- The white face half of a reception robot's head. Datum: tilt axis; heights up from it, depths forward from the seam with the rear half; mm.
- Rear half: the outline at the seam is 73 to each side at height −25, 91 at 2, 107 at 42, 115 at 85, 117 at 130, and closes in a dome at 220.
- Display: 176 high, 100 wide, centred at height 76, its front 62 deep. A camera at height 173 reaches 67 deep. Both look through a smoked window fitted from inside.
- Chest: its face lies 69 below the axis at the neck and falls 12.5° toward the front. The head nods 20° and turns 80° each way, and must stay clear.
- No screws may show in the face.
- A visitor may push the brow with 70 N; a frame inside takes it.
- 24 a year.

At 24 a year a smooth, doubly curved shell is best vacuum-formed over a buck. I use ABS, which forms easily and takes white paint, with a 2.2 mm wall.

Forming needs draft. The form's widest line therefore lies 7 mm behind the seam, so the walls still lean inward where they are cut and the shell lifts off its buck. The shell is up to 96 mm deep, which leaves room for display, camera and window.

Two routed cuts follow. The face opening is 173 mm wide and runs from 32 mm below the axis to 179 above, so it frames both display and camera. The jaw is cut to an arc of radius 165, lowest at 41.5 mm below the axis and rising to both sides. That leaves 27 mm to the chest at the neck with the head level, which the nod then uses.

The shell has no screw holes; window and frame are bonded inside. The edge stops 0.2 mm short of the seam plane.

The part in FreeCAD (millimetres):

```python
"""Front head shell. x runs up from the tilt axis, z forward from the seam."""

import math
import FreeCAD as App
import Part
from FreeCAD import Vector


def sin(a):
    return math.sin(math.radians(a))


def cos(a):
    return math.cos(math.radians(a))


COVER_WALL, SEAM, TIP_FLAT = 2.2, 0.2, 2
HEAD = dict(rows=[(-25, -73, 73, 0, 66, 48), (2, -91, 91, 0, 83, 68), (42, -107, 107, 0, 93, 86), (85, -115, 115, 0, 96, 95), (130, -117, 117, 0, 95, 97)], ends=(27, 90), full=2.5, fall=(1, 1), sunk=7)  # sunk: gives draft at the seam
CHIN = -41.5
JAW_R = 165
FACE_ROWS = [(0, -32), (36, -29), (63, -13), (77, 24), (84, 90), (84, 146), (71, 169), (40, 177), (0, 179)]  # half width, height


def slopes(points, steps=None):
    """Tangents of the smooth curve through points: an open one with the given steps between them, or a closed one with even steps."""
    n, out = len(points), []
    for values in zip(*points):
        d = [0.0] * n
        for _ in range(22):
            for k in range(n):
                if steps:
                    near = [(i, 1 / steps[min(i, k)]) for i in (k - 1, k + 1) if 0 <= i < n]
                    d[k] = sum(w * (3 * w * (values[i] - values[k]) * (i - k) - d[i]) for i, w in near) / (2 * sum(w for _, w in near))
                else:
                    d[k] = (3 * (values[(k + 1) % n] - values[k - 1]) - d[k - 1] - d[(k + 1) % n]) / 4
        out.append(d)
    return list(zip(*out))


def both_halves(side):
    """A closed outline from its half, which starts and ends on x = 0."""
    return [(0, side[0][1]), *side[1:-1], (0, side[-1][1]), *[(-x, y) for x, y in side[-2:0:-1]]]


def meridians(rings):
    """For each place round the rings, the control points of the smooth line that runs through all of them."""
    steps = [sum(map(math.dist, a, b)) / len(a) for a, b in zip(rings, rings[1:])]
    lines = []
    for nodes in zip(*rings):
        p, d = [Vector(*v) for v in nodes], [Vector(*v) for v in slopes(nodes, steps)]
        lines.append([p[0]] + [v for k, h in enumerate(steps) for v in (p[k] + d[k] * h / 3, p[k + 1] - d[k + 1] * h / 3, p[k + 1])])
    return lines


def rounding(a, corner, b):
    """The control points that carry a meridian from a round a corner to b."""
    return [a + (corner - a) * 0.6, b + (corner - b) * 0.6, b]


def around(lines, row):
    return [Vector(*v) for v in slopes([tuple(line[row]) for line in lines])]


def inset(lines, wall):
    """The meridians of the surface that lies one wall further in."""
    last, out = len(lines[0]) - 1, [list(line) for line in lines]
    for row in range(0, last + 1, 3):
        for line, new, across in zip(lines, out, around(lines, row)):
            normal = across.cross(line[min(row + 1, last)] - line[max(row - 1, 0)])
            normal.normalize()
            new[row] = line[row] - normal * wall
    for line, new in zip(lines, out):
        for row in range(0, last, 3):
            a, b = new[row] - line[row], new[row + 3] - line[row + 3]
            mitre = (a + b) / (1 + a.dot(b) / wall ** 2) if wall else a
            new[row + 1], new[row + 2], _ = (p + shift for p, shift in zip(line[row + 1:], rounding(a, mitre, b)))
    return out


def net(lines):
    """The control points of the surface through the meridians, ring by ring."""
    n, rings = len(lines), []
    for row in range(len(lines[0])):
        d = around(lines, row)
        rings.append([v for j in range(n) for v in (lines[j][row], lines[j][row] + d[j] / 3, lines[(j + 1) % n][row] - d[(j + 1) % n] / 3)] + [lines[0][row]])
    return rings


def patch(poles):
    surface = Part.BezierSurface()
    surface.increase(3, 3)
    for i, row in enumerate(poles, 1):
        for j, pole in enumerate(row, 1):
            surface.setPole(i, j, pole)
    return surface.toShape()


def patches(rings):
    return [patch([r[j:j + 4] for r in rings[i:i + 4]]) for i in range(0, len(rings) - 1, 3) for j in range(0, len(rings[0]) - 1, 3)]


def flat_cap(ring):
    edges = []
    for j in range(0, len(ring) - 1, 3):
        curve = Part.BezierCurve()
        curve.setPoles(ring[j:j + 4])
        edges.append(curve.toShape())
    return Part.Face(Part.Wire(edges))


def sewn(faces):
    skin = Part.makeCompound(faces)
    skin.sewShape()
    solid = Part.makeSolid(Part.Shell(skin.Faces))
    if solid.Volume < 0:
        solid.reverse()
    return solid


def pod_lines(rows, ends, full, fall, sunk):
    """The meridians of a rounded body along X whose widest line lies sunk below Z = 0. rows: (x, y from, y to, y of the crown, height)."""
    def dome(row, next_row, depth, fall):
        middle, reach = (row[1] + row[2]) / 2, depth / abs(next_row[0] - row[0])
        for angle in (24, 47, 68, 86):
            t, f = sin(angle) ** 0.93, cos(angle) ** 0.93
            ahead = [v - (n - v) * reach * t * 0.7 for v, n in zip(row, next_row)]
            yield (row[0] + math.copysign(depth * t, row[0] - next_row[0]), *(middle + (v - middle) * f for v in ahead[1:4]), math.hypot(ahead[4] * max(f ** fall, 0.08), TIP_FLAT))

    rings = []
    for x, low, high, mid, top in [*dome(rows[0], rows[1], ends[0], fall)][::-1] + [*rows, *dome(rows[-1], rows[-2], ends[1], 1)]:
        back, front = ([(x, mid + (edge - mid) * cos(a) ** (2 / full), (top + sunk) * sin(a) ** (2 / full) - sunk) for a in (0, 20, 45, 70)] for edge in (high, low))
        arch = [*back, (x, mid, top), *front[::-1]]
        rings.append(arch + [(x, y, -z - 2 * sunk) for x, y, z in arch[-2:0:-1]])
    return meridians(rings)


def pod(sizes, wall=0):
    lines = inset(pod_lines(*sizes), wall)
    for k in (0, -1):
        for line in lines:
            line[k] = Vector(lines[0][k].x, line[k].y, line[k].z)
    rings = net(lines)
    return sewn([flat_cap(rings[0]), *patches(rings), flat_cap(rings[-1])])


def half(form, inner, hand=1):
    """The sizes of one half of a cover (of the head, the inner is the front); hand -1 mirrors them."""
    rows = tuple((x, *sorted((hand * low, hand * high)), hand * mid, depths[not inner]) for x, low, high, mid, *depths in form["rows"])
    return rows, form["ends"], form["full"], form["fall"][not inner], form.get("sunk", 0)


def face_opening():
    outline = Part.BSplineCurve()
    outline.interpolate([Vector(x, y, 0) for y, x in both_halves(FACE_ROWS)], PeriodicFlag=True)
    return Part.Face(Part.Wire([outline.toShape()]))


front = True

sizes = half(HEAD, front)
shell = pod(sizes).cut(pod(sizes, COVER_WALL))
shell = shell.common(Part.makeCylinder(JAW_R, 150, Vector(CHIN + JAW_R, 0, SEAM)))
shell = shell.cut(face_opening().extrude(Vector(0, 0, 150)))

result = shell
Part.show(result)
```
